A toy robot's right fist holds a gun made as two halves that meet on its mid-plane. Design the half that faces the body. It should look like metal.

Measure in mm from the axis of the hole in the fist and from the fist's front face. The hole is an octagon 12 across flats with a corner at the top. The front wall is 1.6 thick, and the fist is 32 deep. It closes round the gun at assembly. The gun must stay in under a 90 N pull.

A red plastic tip sits in the barrel, on a line 17 ahead of the fist and square to the hole. The muzzle is 54 below the hole. The tip is 9.1 across there and 9.4 further in, with a flange, 11.4 across and 1.4 thick, whose far side lies 18.5 inside. The robot's hip is 23 from the mid-plane. 100,000 a year.

The metal look decides the material: ABS takes a bright chrome coat after moulding. The half is a shell with walls of about 1.4 mm, open at the mid-plane.

The grip is half an octagon, 11.9 mm across flats. Behind the fist's front wall it carries a collar, 1.55 mm thick and 16 mm high over both ends, which cannot pass the hole. The gun's back stands 0.4 mm ahead of the same wall, so the wall traps it both ways. This half takes 45 N of the pull on 2 × 1.55 × 2.6 mm, or 5.6 MPa in shear. The collar's ends stand out 2.1 mm on average, so they also bend: 22.5 N × 1.05 mm on 2.6 × 1.55² / 6 = 1.04 mm³ makes 23 MPa, against about 40 MPa that ABS bears.

In the barrel, a groove 11.6 mm across and 1.6 mm wide holds the tip's flange, and the bore follows the tip's taper.

The screws go in from this side, where the body hides them. Two have sunk heads and seats for the other half's spigots. A small third one in the foresight shuts the muzzle, which would otherwise gape. The side pod reaches 9.6 mm toward the hip.

CAD program (build123d, mm):

```python
"""Gun inner. The origin is the robot's elbow, in the gun's mid-plane: the axis of the fist's hole runs along Y at z = -64, and the fist's front face lies at y = -11.
-Y points ahead, +Z up the arm and +X to the robot's body."""

import math
from functools import cache
from build123d import *

taper = 1.0  # draft of walls
pin_taper = 0.6  # draft of ribs, bosses and bores
cove = 0.8
wall = 1.6
clear_d = 2.9
head_well_d = 5.4
boss_d = 5.4
well_d = 8.2
spigot, screw_seat = 1.0, 2.5  # a boss crosses the seam by the first; the screw's head bears the second behind it
forearm_front = -11
grip_z = -64
grip_af = 12
gun_y, muzzle_z = -28, -118
gun_screws = [(-26, -61), (gun_y, -84)]
foresight, sight_seat = (gun_y - 8.4, -113), 1.4
tip_seat = 18.5
tip_flange = 1.4


def level(axis, at):
    """The plane across an axis. Its coordinates are (y, z), (x, z) or (x, y)."""
    return {"X": Plane.YZ.offset(at), "Y": Plane.XZ.offset(-at), "Z": Plane.XY.offset(at)}[axis]


def along(axis, way=1):
    return Vector(*(way * (axis == name) for name in "XYZ"))


def tan(angle):
    return math.tan(math.radians(angle))


def rect(u0, u1, v0, v1):
    return [(u0, v0), (u1, v0), (u1, v1), (u0, v1)]


def turned(outline, angle, centre=(0, 0)):
    """An outline turned about its origin, which then goes to centre."""
    c, s = math.cos(math.radians(angle)), math.sin(math.radians(angle))
    return [(centre[0] + u * c - v * s, centre[1] + u * s + v * c) for u, v in outline]


def regular(across_flats, sides, angle=0, centre=(0, 0)):
    corner = across_flats / 2 / math.cos(math.pi / sides)
    return [turned([(corner, 0)], angle + 360 / sides * k, centre)[0] for k in range(sides)]


def counterclockwise(outline):
    area = sum(a[0] * b[1] - b[0] * a[1] for a, b in zip(outline, [*outline[1:], outline[0]]))
    return list(outline) if area > 0 else list(reversed(outline))


def inset(outline, by):
    """The outline with every side moved inward, corners mitred."""
    points = [Vector(p) for p in counterclockwise(outline)]
    moved = []
    for a, b, c in zip([points[-1], *points], points, [*points[1:], points[0]]):
        m, n = (Vector(0, 0, 1).cross(side.normalized()) for side in (b - a, c - b))
        corner = b + (m + n) * (by / (1 + m.dot(n)))
        moved.append((corner.X, corner.Y))
    return moved


def sketch(axis, at, outline, r=0):
    with BuildSketch(level(axis, at)) as face:
        Polygon(*counterclockwise(outline))
        if r:
            fillet(face.vertices(), r)
    return face.sketch


def pad(axis, outline, start, end, angle=taper, r=0, edge=0, blend=0, mode=Mode.ADD):
    """Extrudes an outline from start to end and drafts it. r rounds its corners; edge chamfers and blend fillets its far end."""
    way = along(axis, math.copysign(1, end - start))
    with BuildPart() as block:
        extrude(sketch(axis, start, outline, r), abs(end - start), dir=way)
        if angle:
            draft([f for f in block.faces() if abs(f.normal_at().dot(way)) < 0.5], Plane(along(axis, start), z_dir=way), angle)
        if edge or blend:
            rim = block.faces().sort_by(Axis((0, 0, 0), way))[-1].edges()
            chamfer(rim, edge) if edge else fillet(rim, blend)
    if mode != Mode.PRIVATE:
        add(block.part, mode=mode)
    return block.part


def trim(axis, outline, start=-400, end=400):
    """Keeps what lies inside an outline, seen along the axis."""
    extrude(sketch(axis, start, outline), end - start, dir=along(axis), mode=Mode.INTERSECT)


def lathe(axis, centres, profile, mode=Mode.ADD):
    """Revolves a profile of (radius, place along the axis) about each centre."""
    with BuildPart() as round_body:
        revolve(sketch("Y", 0, [(r, -at if axis == "Y" else at) for r, at in profile]), Axis.Z)
    with Locations(level(axis, 0)), Locations(*centres):
        add(round_body.part, mode=mode)


def post(axis, centres, d, start, end, angle=pin_taper, mode=Mode.ADD):
    """Round posts, d across at start and drafted toward end."""
    lathe(axis, centres, [(0, start), (d / 2, start), (d / 2 - abs(end - start) * tan(angle), end), (0, end)], mode)


def hole(axis, centres, d, start, end, angle=0, lead=0):
    """Cored holes from their mouth at start, with a lead-in chamfer."""
    way = math.copysign(1, end - start)
    mouth = [(d / 2 + lead, start), (d / 2, start + way * lead)] if lead else [(d / 2, start)]
    lathe(axis, centres, [(0, start), *mouth, (d / 2 - abs(end - start) * tan(angle), end), (0, end)], Mode.SUBTRACT)


def wells(axis, centres, way, reach, seam=0):
    """On the half toward way: seats for the spigots, clearance holes and wells for the screws' heads."""
    hole(axis, centres, boss_d + 0.2, seam, seam + way * spigot)
    hole(axis, centres, clear_d, seam, seam + way * screw_seat)
    hole(axis, centres, head_well_d, seam + way * screw_seat, seam + way * reach, -pin_taper)


def bosses(axis, centres, d, way, reach, seam=0):
    """Takes screw bosses out of a half's room, from the seam to the wall."""
    post(axis, centres, d, seam, seam + way * reach, -pin_taper, Mode.SUBTRACT)


def corners(body, inside, least=30, where=lambda edge: True):
    """A body's inside or outside corners: the edges at which its skin turns by more than the least angle."""
    faces, found = {}, []
    for face in body.faces():
        for edge in filter(where, face.edges()):
            faces.setdefault(edge, []).append(face)
    for edge, pair in faces.items():
        a, b = (face.normal_at(edge @ 0.5) for face in (pair[0], pair[-1]))
        if a.get_angle(b) > least and body.is_inside(edge @ 0.5 + (a - b).normalized() * 0.05) == inside:
            found.append(edge)
    return found


def coved(room, mouth, r=cove, least=30):
    """A room whose corners are rounded, except round its mouth: the face that lies farthest that way."""
    with BuildPart() as rounded:
        add(room)
        rim = rounded.faces().group_by(Axis((0, 0, 0), mouth))[-1].edges()
        fillet([edge for edge in corners(rounded.part, False, least) if edge not in rim], r)
    return rounded.part


def build_up(blocks, skin, mouth, r=cove, least=30):
    """Adds the blocks of a body; with skin they are the rooms in it, and are coved."""
    add([coved(block, mouth, r, least) if skin else block for block in blocks])


@cache
def gun_body(skin):
    y = gun_y
    rings = [(r, -91.2 - 2.5 * k - dz) for k in range(4) for r, dz in ((6.5, 0), (7.3, 0.5), (7.3, 1.7))]
    barrel = [(0, -89), (6.5, -89.3), *rings, (6.6, -101.6), (6.6, muzzle_z + 0.3), (0, muzzle_z)]
    seat = muzzle_z + tip_seat + 0.1
    bore = [(0, -87), (5.2, -87.3), (5.2, seat + 1.4), (3.6, seat + 1.3), (3.6, seat + 0.05), (5.8, seat), (5.8, seat - tip_flange - 0.2), (4.78, seat - tip_flange - 0.25), (4.6, muzzle_z - 1), (0, muzzle_z - 1)]
    with BuildPart() as body:
        lathe("Z", [(0, y)], bore if skin else barrel)
        split(bisect_by=Plane.YZ)
        block = lambda outline, half, **more: pad("X", inset(outline, skin), 0, half - skin, 2, mode=Mode.PRIVATE, **more)
        build_up([block([(y - 8, -41), (y - 5, -39), (y + 6, -41), (y + 10, -47), (y + 10, -58), (y - 9, -58), (y - 9.5, -50)], 5, edge=0 if skin else 0.8),
                  block([(y - 8, -53), (y - 10, -58), (y - 9, -76), (y - 6.8, -92), (y + 7, -92), (y + 10, -80), (y + 16.6, -74), (y + 16.6, -54)], 6.6, edge=0 if skin else 1.2),
                  block(rect(y - 4.5, y + 4.5, -91, -70), 9.6, blend=0 if skin else 1.6)], skin, along("X", -1), skin / 2)  # the last is the side pod
        pad("Y", inset(regular(grip_af - 0.1, 8, 0, (0, grip_z)), skin), y + 12, 20.6 - skin, 0, r=skin / 2)  # grip
        split(bisect_by=Plane.YZ)
        trim("Z", [(-1, -60), (-1, 20.6 - skin), (12, 20.4 - skin), (12, -60)])
    return body.part


def gun_half(d):
    y = gun_y
    with BuildPart() as room:
        add(gun_body(1.4))
        bosses("X", gun_screws, d, 1, 12)
    with BuildPart() as half:
        add(gun_body(0))
        post("X", gun_screws[:1], 11.5, 6, 8.6, 12)  # drum
        post("X", [(y + 1, -46.5)], 7, 4, 6.8, 12)
        post("X", [foresight], 5.6, 0, 5.2, taper)
        pad("X", [(y - 7.8, -43.5), (y - 10.2, -45), (y - 11, -52), (y - 8.6, -54)], 0, 3.2, 3, edge=0.6)  # back sight
        pad("X", [(y - 5, -108), (y - 11, -111), (y - 11.5, -116.5), (y - 5, -117.4)], 0, 1.8, 3)
        for k in range(5):  # ribbed pipe on the breech
            pad("X", rect(y - 10 + 0.15 * k, y - 6, -87.6 - 2 * k, -86.2 - 2 * k), 0, 2.2, 3)
        for k in range(3):
            pad("X", turned(rect(-2.6, 2.6, -0.55, 0.55), 25, (y + 9, -66 - 2.6 * k)), 6, 7.5, 4)
        pad("X", rect(forearm_front + wall + 0.15, forearm_front + wall + 1.7, grip_z - 8, grip_z + 8), 0, 2.6, 2)  # collar inside the fist
        add(room.part, mode=Mode.SUBTRACT)
    return half.part


with BuildPart() as half:
    add(gun_half(well_d))
    wells("X", gun_screws, 1, 10)
    hole("X", [foresight], 1.9, 0, sight_seat)  # a 1.7 screw shuts the muzzle
    hole("X", [foresight], 3.45, sight_seat, 6, -pin_taper)

result = half.part
```
